A cordless fan's body, 38 mm thick, is closed from above by this half, which users press, plug into and lean on with up to 50 N. From the head's tilt axis at seam height, x toward the tail, 2.2 mm screws come up from the lower half at x = 13 and at x = 91, y = ±8.5, and a tail neck of 9.6 × 5 mm leaves at x = 96. It carries a 21 mm wide circuit board, top face 12.3 mm above the seam, by two 1.7 mm screws at x = 6, y = ±3.6. The board carries an upright USB-C socket of 4.3 × 8.94 mm at x = 85.3, whose plug grip is 6.5 × 12.35 mm, an indicator LED at x = 68, y = 7, and a switch at x = 72.5 under an 8.4 mm button with a 10 mm flange. The head's 14 × 9 mm lug must stop here at 60° of upward tilt. It turns on an M3 screw, driven along the tilt axis from the +y side through a 7.4 mm hole that the seam halves. The lower half's screw towers end 9 mm above the seam at x = 13 and 1.2 mm above it at x = 91, and its rim has a lip 1.1 mm thick and 1.2 mm high. Yearly need: 100,000.

Everything here faces up or down, so an ABS moulding opened at the seam needs no slides. The wall is 2.5 mm.

Screw posts hang from the roof: 4.6 mm across for the body screws and 3.7 mm for the board's. Pairs of 1.2 mm ribs press on the board's edges at four places, so that pulling out the charging plug does not load the two screws alone.

The plug needs a flat to land on, which the round back does not offer. A 12.8 × 7 mm recess is therefore sunk to 17.7 mm above the seam, with a 9.4 × 4.7 mm opening in its floor for the socket. Toward the tail the rounded rump drops below that level, so the flat ends at most 2.6 mm behind the socket's centre, and the plug lands mainly on the floor's front and sides. A collar round the 8.8 mm button hole reaches down to 15.4 mm and stops the button's flange. A 1.4 mm hole shows the LED. The neck slot ends where the lug lies at 60°, which makes the upper stop.

The part in FreeCAD (millimetres):

```python
"""Back shell. x runs to the tail, with the tilt axis at x = -35; z runs up from the seam."""

import math
import FreeCAD as App
import Part
from FreeCAD import Vector

DRAFT, BOSS_DRAFT = 0.6, 1
PLAY = 0.2
TILT_MAX = 60
LUG_R = 7
LUG_W = 9
BODY_R = 19
RUMP_X = 61
RUMP_R = 14
SEAM_GAP = 0.2
WALL, LIP_W, LIP_H, RIB_T = 2.5, 1.1, 1.2, 1.2
PIVOT_X = -35
DRIVER_HOLE = 7.4
TOWER_X, TOWER_Z, REAR_TOWER_X, REAR_TOWER_Y = -22, 9, 56, 8.5
BODY_SCREWS = [(TOWER_X, 0, TOWER_Z), (REAR_TOWER_X, -REAR_TOWER_Y, LIP_H), (REAR_TOWER_X, REAR_TOWER_Y, LIP_H)]
BODY_PILOT, BOARD_PILOT = 7.2, 4.6  # depths
CRADLES = (3, 17, 31, 47.5)
BOARD_W = 21
BOARD_Z = 11.3
BOARD_T = 1
BOARD_SCREWS = [(-29, -3.6), (-29, 3.6)]
PORT_X, PORT_Z = 50.3, 17.7
PORT, PLUG = (4.7, 9.4, 0.4), (7, 12.8, 2.5)  # room for an upright USB-C socket, 4.3 x 8.94, and its plug, 6.5 x 12.35
CHARGE_LED, CHARGE_HOLE = (33, 7), 1.5
BUTTON_X = 37.5
BUTTON_D = 8.4
COLLAR_Z = 15.4
BUTTON_FLANGE = 10
TAIL_NECK = (9.6, 5)
PILOT_17 = 1.4
BOSS_17 = 3.7
PILOT_22 = 1.8
BOSS_22 = 4.6


def cos(angle):
    return math.cos(math.radians(angle))


def tan(angle):
    return math.tan(math.radians(angle))


SLOPE = tan(DRAFT)


def line(start, end):
    return Part.LineSegment(Vector(*start), Vector(*end)).toShape()


def arc(start, middle, end):
    return Part.Arc(Vector(*start), Vector(*middle), Vector(*end)).toShape()


def posts(d, start, end, spots, draft=BOSS_DRAFT):
    """Drafted round posts or holes along z: d across at start, wider toward end."""
    high = abs(end - start)
    way = Vector(0, 0, 1 if end > start else -1)
    return Part.makeCompound(
        [Part.makeCone(d / 2, d / 2 + high * tan(draft), high, Vector(x, y, start), way) for x, y in spots]
    )


def pin_holes(d, floor, mouth, spots):
    """Cored holes, d across at the mouth."""
    return posts(d - 2 * abs(mouth - floor) * SLOPE, floor, mouth, spots, DRAFT)


def round_rect(width, height, radius, z):
    """A rectangle with round corners, centred on the port."""
    x, y = width / 2 - radius, height / 2 - radius
    corners = [
        Part.makeCircle(radius, Vector(PORT_X + cx, cy, z), Vector(0, 0, 1), angle, angle + 90)
        for cx, cy, angle in [(x, y, 0), (-x, y, 90), (-x, -y, 180), (x, -y, 270)]
    ]
    edges = []
    for corner, following in zip(corners, corners[1:] + corners[:1]):
        edges += [corner, Part.makeLine(corner.Vertexes[-1].Point, following.Vertexes[0].Point)]
    return Part.Wire(edges)


def pocket(size, start, end):
    """A drafted pocket with round corners at the port, wider toward end."""
    width, height, radius = size
    grow = abs(end - start) * SLOPE
    near = round_rect(width, height, radius, start)
    far = round_rect(width + 2 * grow, height + 2 * grow, radius + grow, end)
    return Part.makeLoft([near, far], True, True)


def plan(inset):
    """The body's outline in the seam: a ball at the neck, a rounded rump."""
    r, end, corner = BODY_R - inset, RUMP_X - inset, RUMP_R - inset
    bevel = corner * (1 - cos(45))
    return Part.Face(Part.Wire([
        line((PIVOT_X, -r, 0), (end - corner, -r, 0)),
        arc((end - corner, -r, 0), (end - bevel, bevel - r, 0), (end, corner - r, 0)),
        line((end, corner - r, 0), (end, r - corner, 0)),
        arc((end, r - corner, 0), (end - bevel, r - bevel, 0), (end - corner, r, 0)),
        line((end - corner, r, 0), (PIVOT_X, r, 0)),
        arc((PIVOT_X, r, 0), (PIVOT_X - r, 0, 0), (PIVOT_X, -r, 0)),
    ]))


def trunk(inset):
    r, end, corner = BODY_R - inset, RUMP_X - inset, RUMP_R - inset
    bevel = corner * (1 - cos(45))
    profile = Part.Face(Part.Wire([
        arc((PIVOT_X - r, 0, 0), (PIVOT_X - r * cos(45), r * cos(45), 0), (PIVOT_X, r, 0)),
        line((PIVOT_X, r, 0), (end - corner, r, 0)),
        arc((end - corner, r, 0), (end - bevel, r - bevel, 0), (end, r - corner, 0)),
        line((end, r - corner, 0), (end, 0, 0)),
        line((end, 0, 0), (PIVOT_X - r, 0, 0)),
    ]))
    return profile.revolve(Vector(0, 0, 0), Vector(1, 0, 0), 360)


def half_shell(tilt):
    """One half of the body's wall. Its neck slot ends where the lug stops at that tilt."""
    stop = Part.makeBox(
        4 * BODY_R, 4 * BODY_R, 2 * BODY_R,
        Vector(PIVOT_X - 2 * BODY_R, -2 * BODY_R, LUG_R + BODY_R * SLOPE),
    ).rotated(Vector(PIVOT_X, 0, 0), Vector(0, 1, 0), tilt)

    high = BODY_R + 1
    shrink = high * SLOPE
    half = (LUG_W + 1.4) / 2
    slot = Part.makeWedge(
        PIVOT_X - 2 * BODY_R, 0, -half, -half + shrink, PIVOT_X - 2 * BODY_R + shrink,
        PIVOT_X, high, half, half - shrink, PIVOT_X - shrink,
    ).rotated(Vector(0, 0, 0), Vector(1, 0, 0), 90).cut(stop)

    y, z = TAIL_NECK[1] / 2, (TAIL_NECK[0] - TAIL_NECK[1]) / 2
    tail = Part.Face(Part.Wire([
        line((RUMP_X, y, -z), (RUMP_X, y, z)),
        arc((RUMP_X, y, z), (RUMP_X, 0, z + y), (RUMP_X, -y, z)),
        line((RUMP_X, -y, z), (RUMP_X, -y, -z)),
        arc((RUMP_X, -y, -z), (RUMP_X, 0, -z - y), (RUMP_X, y, -z)),
    ])).extrude(Vector(-WALL - 1, 0, 0))

    driver = Part.makeCylinder(
        DRIVER_HOLE / 2, 4 * WALL, Vector(PIVOT_X, BODY_R - 2 * WALL, 0), Vector(0, 1, 0)
    )
    above_seam = Part.makeBox(
        RUMP_X - PIVOT_X + BODY_R + 2, 2 * BODY_R + 2, BODY_R + 1,
        Vector(PIVOT_X - BODY_R - 1, -BODY_R - 1, SEAM_GAP),
    )
    return (
        trunk(0)
        .cut(trunk(WALL))
        .common(above_seam)
        .cut(plan(WALL - LIP_W - 0.1).extrude(Vector(0, 0, LIP_H)))
        .cut(slot)
        .cut(tail)
        .cut(driver)
    )


board_top = BOARD_Z + BOARD_T
sections = []
for z in (0, 3):
    x, y = RIB_T / 2 + z * SLOPE, 3 / 2 + z * SLOPE
    sections.append(Part.makePolygon(
        [Vector(-x, -y, z), Vector(x, -y, z), Vector(x, y, z), Vector(-x, y, z), Vector(-x, -y, z)]
    ))
rib = Part.makeLoft(sections, True, True)
ribs = [rib.translated(Vector(x, y, board_top)) for x in CRADLES for y in (-BOARD_W / 2, BOARD_W / 2)]
part = ribs[0].fuse(ribs[1:])
for x, y, z in BODY_SCREWS:
    part = part.fuse(posts(BOSS_22, z, BODY_R, [(x, y)]))
part = (
    part.fuse(posts(BOSS_17, board_top, BODY_R, BOARD_SCREWS))
    .fuse(posts(BUTTON_FLANGE + 1.6, COLLAR_Z, BODY_R, [(BUTTON_X, 0)]))
    .common(trunk(WALL / 2))
    .fuse(half_shell(TILT_MAX))
)
# The charging plug stands upright on a landing, ahead of the tail
part = part.cut(pocket(PORT, PORT_Z, board_top)).cut(pocket(PLUG, PORT_Z, BODY_R + 1))
for x, y, z in BODY_SCREWS:
    part = part.cut(pin_holes(PILOT_22, z + BODY_PILOT, z, [(x, y)]))
part = (
    part.cut(pin_holes(PILOT_17, board_top + BOARD_PILOT, board_top, BOARD_SCREWS))
    .cut(posts(BUTTON_D + 2 * PLAY, COLLAR_Z, BODY_R, [(BUTTON_X, 0)]))
    .cut(pin_holes(CHARGE_HOLE, BODY_R, board_top, [CHARGE_LED]))
)

result = part.removeSplitter()
Part.show(result)
```
